The steel wheel box of a drive unit needs two end stops on its top, one for each direction of steering, so 800 a year. Take the steering axis and the box top as datum: a round buffer, 32 mm across and standing from 6 to 22 mm up, travels at a radius of 70 mm and must be stopped, squarely, when its centre reaches (0, 70) or (0, -70) coming from the +x side, with up to 1,280 N of steady push from the drives. When the box arrives at full spin, the buffer takes up 5 J in 3 mm, and the blow peaks at about 3,300 N. Inside its path a fixed skirt reaches a radius of 53 mm; outside, fixed sleeves come in to 78 mm, and screw heads under the mount are 19.8 mm up but can come 2.5 mm closer near the block as the box rocks.

The block must fill the ring between the skirt and the sleeves, so its sides are arcs of 57 and 76 mm radius, which leave 4 and 2 mm with the box level. Its striking end is a flat at x = -16 mm, half the buffer's width from the centre line, so the buffer meets it squarely at a quarter turn.

It is cut from 15 mm S235 plate by laser. Plate that thick overlaps the buffer by 9 mm in height and still keeps clear of the mount when the box rocks. The block is 29 mm long in x, which gives room for a weld along each curved side, and its corners have a 2 mm radius so that they don't cut the buffer. The top edge of the striking end bears across the buffer 9 mm above the buffer's lower end, where a sharp edge would cut in at every stop. So the top and bottom edges have a 1 mm radius, ground on after cutting, as either can lie on top. That leaves 8 mm of the overlap flat against the buffer. The radius runs all round, because the buffer also presses round the end's outer corner as it gives; along the curved sides the welds cover it at the lower edge.

Top and bottom are alike, so the same piece turned over makes the stop for the other direction.

The part in OpenSCAD (millimetres):

```openscad
// Stop block.

$fn = 96;

BUFFER_D = 32;
STOP_BLOCK_R = [57, 76];
STOP_BLOCK_L = 29;
STOP_H = 15;

CORNER_R = 2;
EDGE_R = 1;
STEPS = $fn / 4;  // per arc

// Centres of the corner rounds, on the radius r about the steering axis
function corner(r, x) = [x, sqrt(r * r - x * x)];
function polar(p) = atan2(p[1], p[0]);

x_right = -BUFFER_D / 2 - CORNER_R;
x_left = -BUFFER_D / 2 - STOP_BLOCK_L + CORNER_R;
r_in = STOP_BLOCK_R[0] + CORNER_R;
r_out = STOP_BLOCK_R[1] - CORNER_R;

in_right = corner(r_in, x_right);
out_right = corner(r_out, x_right);
out_left = corner(r_out, x_left);
in_left = corner(r_in, x_left);

// skip = 1 leaves out both end points
function arc(c, r, from, to, skip = 0) = [
    for (i = [skip : STEPS - skip])
        let (a = from + (to - from) * i / STEPS)
        c + r * [cos(a), sin(a)]
];

// The outline, counterclockwise, drawn in by inset
function outline(inset) = let (r = CORNER_R - inset) concat(
    arc(in_right, r, polar(in_right) - 180, 0),
    arc(out_right, r, 0, polar(out_right)),
    arc([0, 0], STOP_BLOCK_R[1] - inset, polar(out_right), polar(out_left), 1),
    arc(out_left, r, polar(out_left), 180),
    arc(in_left, r, 180, polar(in_left) + 180),
    arc([0, 0], STOP_BLOCK_R[0] + inset, polar(in_left), polar(in_right), 1)
);

// [inset, height] up the side, with both edges rounded
levels = concat(
    [for (i = [0 : STEPS]) let (a = 90 * i / STEPS)
        [EDGE_R * (1 - sin(a)), EDGE_R * (1 - cos(a))]],
    [for (i = [0 : STEPS]) let (a = 90 * i / STEPS)
        [EDGE_R * (1 - cos(a)), STOP_H - EDGE_R * (1 - sin(a))]]
);

module stop_block() {
    n = len(outline(0));
    m = len(levels);
    polyhedron(
        points = [for (l = levels) for (p = outline(l[0])) [p[0], p[1], l[1]]],
        faces = concat(
            [[for (i = [0 : n - 1]) i]],
            [[for (i = [n - 1 : -1 : 0]) (m - 1) * n + i]],
            [for (j = [0 : m - 2]) for (i = [0 : n - 1])
                let (k = (i + 1) % n)
                [j * n + i, (j + 1) * n + i, (j + 1) * n + k, j * n + k]]
        ),
        convexity = 4
    );
}

// Origin on the steering axis, at the box top; welded there, its flat end meets the buffer at a quarter turn
stop_block();
```
